Two steel frame plates, each 2 mm thick, stand parallel with 34.4 mm between their inner faces. They carry a spring mechanism, and four of these parts keep them apart and tied together through 4 mm holes. On two of the four a polyurethane stop block, 6 wide and 11 high, sits against one plate; a heel makes it 14 high where this part passes through. Its bore will follow this part. The block passes on a blow of about 900 N, square to the part and 3 mm from that plate, at every throw. Nothing may stand out beyond the plates' outer faces. The space is closed and greased. With two mechanisms in each switch, 80,000 are needed a year.

The distance between the plates has to come from the part itself, so it is a stepped pin whose shoulders stand 34.4 apart.

At 80,000 a year it is cold headed from C10C wire, which forms both shoulders without cutting, and then zinc plated.

The body is 6 thick. That leaves a 1 mm shoulder round each hole, and in the stop block 2.5 of polyurethane on one side and 5.5 on the side of its heel. Each end has a tenon of 4.06, pressed into its 4 mm hole and 2 long, so it ends flush with the plate. No nut or rivet head stands out. Sharp ends, 0.06 larger than the holes, would shave them instead of entering, so each end has a lead 0.4 long down to 3.8, which the heading die forms; the other 1.6 of the tenon grips.

The blow falls close to one plate, so nearly all of it goes through that tenon: 900 / 12.9 mm2 = 70 MPa in shear, low for this steel. All four pillars are alike, whether they carry a block or not.

The part in CadQuery (millimetres):

```python
"""Pillar."""

import cadquery as cq

PRESS = 0.06
FRAME_X = 17.2
FRAME_T = 2
FRAME_HOLE = 4
PILLAR_D = 6
LEAD_L = 0.4  # the lead lets a tenon enter its hole without shaving it
LEAD_D = 3.8


tenon, end = FRAME_HOLE + PRESS, FRAME_X + FRAME_T
pillar = (
    cq.Workplane("XY")
    .polyline([(-end, 0), (-end, LEAD_D / 2), (LEAD_L - end, tenon / 2), (end - LEAD_L, tenon / 2), (end, LEAD_D / 2), (end, 0)])
    .close()
    .revolve(360, (0, 0, 0), (1, 0, 0))
    .union(cq.Workplane("YZ").circle(PILLAR_D / 2).extrude(FRAME_X, both=True))
)

result = pillar
```
